A bought tool changer has to be joined to a robot's standard flange, ISO 9409-1-31.5-4-M5: 40 mm pilot, four M5 threads 8 mm deep on a 31.5 circle, and a 5 mm pin hole on the same circle. The changer's back must stand 7 mm in front of the flange's face. It is 76 mm across, with a centring recess of 50 mm, 2.2 deep, and four M4 screws on a 60 circle that reach 8 mm out of its back; seen from the changer, one of them stands 47.5° anticlockwise from the pin hole. A locating pin with a 7 mm collar, 2 mm thick, sets the angle and must not work loose. When the wrist bends fully, the forearm passes close behind the rim. The joint carries 210 N and 18 N m of twist; 300 a year.

Only 7 mm separate the two faces, yet M4 screws reaching 8 mm need thread, and the flange's pilot needs a socket. A collar, 3 mm deep, reaches back over the pilot and solves both: its 40 mm recess centres the adapter, and the M4 threads become 10 mm long. The collar is 68 mm across instead of 76, to stay clear of the forearm.

In front a 50 mm spigot, 2 mm high, centres the changer. The M5 heads sink 5.5 mm, so they lie below the spigot's face, with 3.5 mm of metal under them. M5 × 10 screws then hold 6.5 mm in the flange.

The pin presses in from the flange's side, with its collar in a 2.1 mm counterbore. Once bolted up, the collar is trapped and the pin can't walk out. Nearly every surface is round, so I turn it from 6061 and drill it.

The model, in CadQuery:

```python
"""Changer adapter."""

import cadquery as cq

FLANGE_X = 86  # wrist centre to the tool flange
CLEAR = {3: 3.4, 4: 4.5, 5: 5.5, 6: 6.6}
COUNTERBORE = {3: 6, 4: 8, 5: 10, 6: 11}
PLAY = 0.03  # off a pilot's diameter
TIGHT = 0.02  # off the bore for a dowel
CHAMFER = 0.5
ISO_PILOT = 40
ISO_CIRCLE = 31.5
ISO_M = 5
PIN_COLLAR_D = 7
PIN_SEAT = 2.1
CHANGER_D = 76
CHANGER_X = 93
CHANGER_PILOT = 50
CHANGER_CIRCLE = 60
CHANGER_CLOCK = 47.5

ADAPTER_T = CHANGER_X - FLANGE_X  # its collar is stepped down, to clear the forearm with the wrist fully bent either way

START = -3
TOP = ADAPTER_T + 2
COLLAR_R = (CHANGER_D - 8) / 2
RIM_R = CHANGER_D / 2
PILOT_R = (CHANGER_PILOT - PLAY) / 2
SOCKET_R = ISO_PILOT / 2
BORE_R = 16 / 2

# The half section as (r, z), up the outside and down the inside
outline = [
    (COLLAR_R - CHAMFER, START),
    (COLLAR_R, START + CHAMFER),
    (COLLAR_R, 0),
    (RIM_R - CHAMFER, 0),
    (RIM_R, CHAMFER),
    (RIM_R, ADAPTER_T - CHAMFER),
    (RIM_R - CHAMFER, ADAPTER_T),
    (PILOT_R, ADAPTER_T),
    (PILOT_R, TOP - CHAMFER),
    (PILOT_R - CHAMFER, TOP),
    (BORE_R + CHAMFER, TOP),
    (BORE_R, TOP - CHAMFER),
    (BORE_R, CHAMFER),
    (BORE_R + CHAMFER, 0),
    (SOCKET_R, 0),
    (SOCKET_R, START + CHAMFER),
    (SOCKET_R + CHAMFER, START),
]

body = cq.Workplane("XZ").polyline(outline).close().revolve(360, (0, 0), (0, 1))

# Counterbored screw holes to the tool flange
body = (
    body.copyWorkplane(cq.Workplane("XY", origin=(0, 0, TOP)))
    .polarArray(ISO_CIRCLE / 2, 45, 360, 4)
    .cboreHole(CLEAR[ISO_M], COUNTERBORE[ISO_M], 5.5)
)

# M4 threads for the changer
body = (
    body.copyWorkplane(cq.Workplane("XY", origin=(0, 0, ADAPTER_T)))
    .polarArray(CHANGER_CIRCLE / 2, CHANGER_CLOCK, 360, 4)
    .hole(4)
)

# Dowel hole, with a seat for the pin's collar on the flange side
flange_side = cq.Plane(origin=(0, 0, 0), xDir=(1, 0, 0), normal=(0, 0, -1))
result = (
    body.copyWorkplane(cq.Workplane(flange_side))
    .pushPoints([(ISO_CIRCLE / 2, 0)])
    .cboreHole(ISO_M - TIGHT, PIN_COLLAR_D + 0.5, PIN_SEAT)
)
```
